- Keeps a furnace's power lead off the earthed metal that it passes. Four leads per cell, so 240 a year.
- The lead is a straight tantalum wire here, 2.4 mm across. Heights count along it from the front end of the barrel that clamps it.
- Barrel: 6.5 mm outside, with a mouth countersunk to 4 mm.
- Earthed head plate: from 85.5 to 87.5 mm, with a 4.7 mm hole.
- Four earthed foil discs: from 94.5 to 99.1 mm, with 5 mm holes.
- A brittle ceramic ring crosses the lead at 111 mm and must not be pushed.
- Fitted from the rear, over the lead's free end.
- Up to 65 V, with at least 1 megohm to earth for the whole circuit.
- The plate runs at an estimated 800 °C, the front end hotter. High vacuum, no trapped gas.

Five earthed edges lie close to the lead, so one tube covers it almost all the way from barrel to ring. Separate bushes would each need holding, and would leave bare lead between them.

The tube is pyrolytic boron nitride, which still insulates at these temperatures and suits ultra-high vacuum. It is deposited and trimmed as a plain tube, with no threads or shoulders.

Its bore is 2.6 mm, 0.2 mm over the lead, so it slides on easily, and gas can leave at the front end. The outside is 4.5 mm, which passes the plate's hole with 0.1 mm per side. That puts 0.95 mm of ceramic between lead and plate.

At the rear it stands on the barrel, whose 4 mm mouth is too small to swallow it. It is 110.2 mm long, which leaves 0.8 mm before the ring, so the tube is never squeezed and does not load the ring.

CAD program (CadQuery, mm):

```python
"""Lead insulator."""

import cadquery as cq

BASE_HEATER_Z = 156
INSULATOR_D, INSULATOR_BORE, INSULATOR_PLAY = 4.5, 2.6, 0.8
BARREL_L = 16
BARREL_Z = 36
INSULATOR_Z = BARREL_Z + BARREL_L / 2
RING_T = 1
INSULATOR_L = BASE_HEATER_Z - RING_T - INSULATOR_PLAY - INSULATOR_Z

result = (
    cq.Workplane("XY")
    .circle(INSULATOR_D / 2)
    .circle(INSULATOR_BORE / 2)
    .extrude(INSULATOR_L)
)
```
